- The ankle's hinge pin in an exoskeleton; the foot swings on it at every step, by up to 25° down and 15° up.
- Datum: the clevis's inner face, towards the other foot; distances outward.
- Clevis: 24 mm wide overall, cheeks 3.9 mm thick, 10 mm bores.
- Between the cheeks: a hub with two 10 mm bushes, each 7 mm long, from 4 to 11 and from 13 to 20.
- Load: 1,000 N upward from the sole, 42 mm inboard of the hub's middle.
- Room: 3 mm inward of the datum, where the wearer's own ankle and shoe are; outward to 31, the ankle block's outermost face.
- Must come out for bush changes.
- Damp shoes and floors. 200 a year.

The offset load matters more than the weight. It tips the hub with 42 N·m, which the cheeks, 20 mm apart, take as 2.1 kN each. With half the weight that is 2.6 kN on one cheek, about 5.5 mm from the bush's middle: 14 N·m. On a 9.96 mm pin this gives about 150 MPa, which 303 stands.

The wearer's ankle is close on the inner side, so the head there is only 1.5 mm thick and 13 mm across. The other end has a groove, 7 mm in diameter and 1 mm wide, for a spring clip. It starts at 24.1, just clear of the outer cheek, and the tip ends at 26.7, inside the block's outline. The clip pulls off by hand tool and the pin then slides out inward.

All of it is round, so it's turned in one chucking from free-cutting stainless bar, then passivated.

The part in FreeCAD (millimetres):

```python
"""Ankle pin. Origin on the axis at the clevis's inner face; z points inward, so the shank lies at negative z."""

import FreeCAD as App
import Part
from FreeCAD import Vector

BLOCK_X = (127, 158)
ANKLE_PIN_D = 10
CLEVIS_OUT = 151


def turned(*steps):
    """Revolves (diameter, z) corners about z."""
    points = [Vector(d / 2, 0, z) for d, z in steps]
    profile = Part.Face(Part.makePolygon(points + points[:1]))
    return profile.revolve(Vector(0, 0, 0), Vector(0, 0, 1), 360)


d, groove = ANKLE_PIN_D - 0.04, BLOCK_X[0] - CLEVIS_OUT - 0.1
p = turned((0, 1.5), (12, 1.5), (13, 1), (13, 0), (d, 0), (d, groove), (7, groove), (7, groove - 1), (d, groove - 1), (d, groove - 2.1), (d - 1, groove - 2.6), (0, groove - 2.6))

result = p
Part.show(result)
```
